A rover's camera head turns on one bearing above a gear housing. I need the lid that closes the housing and holds that bearing. Only one a year.

Zero is the housing's top face, 132 mm across. The bearing is 25 x 41 x 8 mm with its lower face at +1. A 29 mm gear hub comes up to it from below. The pinion's axis is 50 mm out at 234°; its 16 mm hub reaches +5. The gears' centre distance depends on this lid, so it must return to the same place after service. The housing has M3 threads on a 114 mm circle at 9°, 99°, 189° and 279°, and 3 mm dowels on that circle at 144° and 324°. A turning table, 84 mm across, starts at +11.

The head weighs 2.5 kg; allow 75 N downward on bumps. Dust and rain come from above.

Since the bearing's position sets the gear mesh, the lid needs an accurate bore and a repeatable location. It is turned and bored from 6061 bar, with two 3.03 mm holes that fit the housing's dowels. The screws then only clamp.

It is 132 mm across to match the housing and 9 mm thick, which leaves 2 mm under the turning table. The bearing presses into a 40.98 mm seat, 8 mm deep and level with the flat top; the same bore runs on up through a low rim. Below it a 1 mm lip with a 37 mm bore supports the outer ring and clears the gear hub by 4 mm all round. The 75 N load shears that lip at about 0.6 MPa.

Underneath, a pocket 18 mm wide and 6 mm deep gives the pinion's hub 1 mm on every side and still leaves 3 mm of roof, so the lid stays closed there. The M3 heads are counterbored just below the top face.

Rain that lands on the 24 mm of lid outside the table can run in through the 2 mm gap under it, and from a flat top it would run straight into the bearing. So the rim, 45 mm across, stands 1.2 mm above the top round the seat, and clears the table by 0.8 mm. Round the rim, a felt ring, 46 x 56 mm and 2.5 mm thick, closes the gap to dust and to most of the water. It is glued dry to the lid and greased once the glue has set, before the table goes on; the table then presses it to 2 mm. Water that soaks through the felt meets the rim, and the top is open at its edge, so most water drains off. But on level metal water can stand 2 to 3 mm deep, which is more than the rim's 1.2 mm. So the rim holds back only a little seepage, and the felt must stay full of grease. The ring rubs on the table, so it needs fresh grease at each service, and a new ring, with the table off, once it no longer touches.

The model, in build123d:

```python
"""Pan cover. The housing's top face, the brief's zero, lies at z = 18 here."""

import math
from build123d import *

CLEAR = {3: 3.4, 4: 4.5, 5: 5.5, 6: 6.6, 8: 9}
COUNTERBORE = {3: (6, 3.2), 4: (8, 5), 5: (10, 3)}
N7 = 0.02
PEG_D = 3
PEG_SLIP = PEG_D + 0.03
PAN_D = 132
PAN_H = 18
PAN_COVER_T = 9
PAN_PCD = 114
PAN_TEETH = 80
PINION_TEETH = 20
PAN_MOTOR_ANGLE = 234
PAN_OD = 41
PAN_SEAT = PAN_H + 1
PAN_RIM_D, PAN_RIM_H = 45, 1.2  # holds back the little water that seeps through the felt
PAN_RIM_TOP = PAN_H + PAN_COVER_T + PAN_RIM_H
PAN_COVER = [(18.5, PAN_H), (PAN_D / 2, PAN_H, 0.5), (PAN_D / 2, PAN_H + PAN_COVER_T, 1), (PAN_RIM_D / 2, PAN_H + PAN_COVER_T), (PAN_RIM_D / 2, PAN_RIM_TOP, 0.3),
             ((PAN_OD - N7) / 2, PAN_RIM_TOP, 0.5), ((PAN_OD - N7) / 2, PAN_SEAT), (18.5, PAN_SEAT)]
PINION_ROOM = (18, 6)
MODULE = 1
TOP = (Align.CENTER, Align.CENTER, Align.MAX)
Z = Vector(0, 0, 1)


def sin(angle):
    return math.sin(math.radians(angle))


def cos(angle):
    return math.cos(math.radians(angle))


def at(point, normal=Z, across=None):
    """A place whose z is the normal of a face."""
    return Plane(point, x_dir=across, z_dir=normal).location


def ring(pcd, count, z, normal=Z, start=0):
    """The places of a bolt circle."""
    return [at((pcd / 2 * cos(start + 360 * k / count), pcd / 2 * sin(start + 360 * k / count), z), normal) for k in range(count)]


def outline(points, plane=Plane.XY):
    """A closed outline; a third number rounds that corner."""
    with BuildSketch(plane) as sketch:
        Polygon(*[p[:2] for p in points], align=None)
        for p in points:
            if len(p) > 2:
                fillet(sketch.vertices().sort_by_distance(p[:2])[0], p[2])
    return sketch.sketch


def chamfered(profile):
    """The corners (radius, z) of a turned profile; a third number chamfers that corner."""
    points = []
    for k, p in enumerate(profile):
        for q in (profile[k - 1], profile[(k + 1) % len(profile)]) if len(p) > 2 else (p,):
            share = p[2] / math.dist(p[:2], q[:2]) if len(p) > 2 else 0
            points.append((p[0] + (q[0] - p[0]) * share, p[1] + (q[1] - p[1]) * share))
    return points


def section(profile):
    return outline(chamfered(profile), Plane.XZ)


def drill(d, depth, places):
    with Locations(*places):
        Cylinder(d / 2, depth, align=TOP, mode=Mode.SUBTRACT)


def counterbore(m, depth, places):
    drill(CLEAR[m], depth, places)
    drill(*COUNTERBORE[m], places)


def sunk(places, depth):
    return [p * Pos(0, 0, -depth) for p in places]


PAN_MOTOR_AT = Rot(0, 0, PAN_MOTOR_ANGLE) * Pos((PAN_TEETH + PINION_TEETH) * MODULE / 2, 0, 0)
PAN_COVER_START = PAN_MOTOR_ANGLE + 45
PAN_PEGS = ring(PAN_PCD, 2, PAN_H, start=PAN_MOTOR_ANGLE + 90)

with BuildPart() as cover:
    revolve(section(PAN_COVER), Axis.Z)  # a greased felt ring, 46 x 56 x 2.5, is glued to the flat top round the rim
    counterbore(3, PAN_COVER_T, ring(PAN_PCD, 4, PAN_H + PAN_COVER_T, start=PAN_COVER_START))
    drill(*PINION_ROOM, [PAN_MOTOR_AT * at(Z * PAN_H, -Z)])
    drill(PEG_SLIP, PAN_COVER_T, sunk(PAN_PEGS, -PAN_COVER_T))

result = cover.part
```
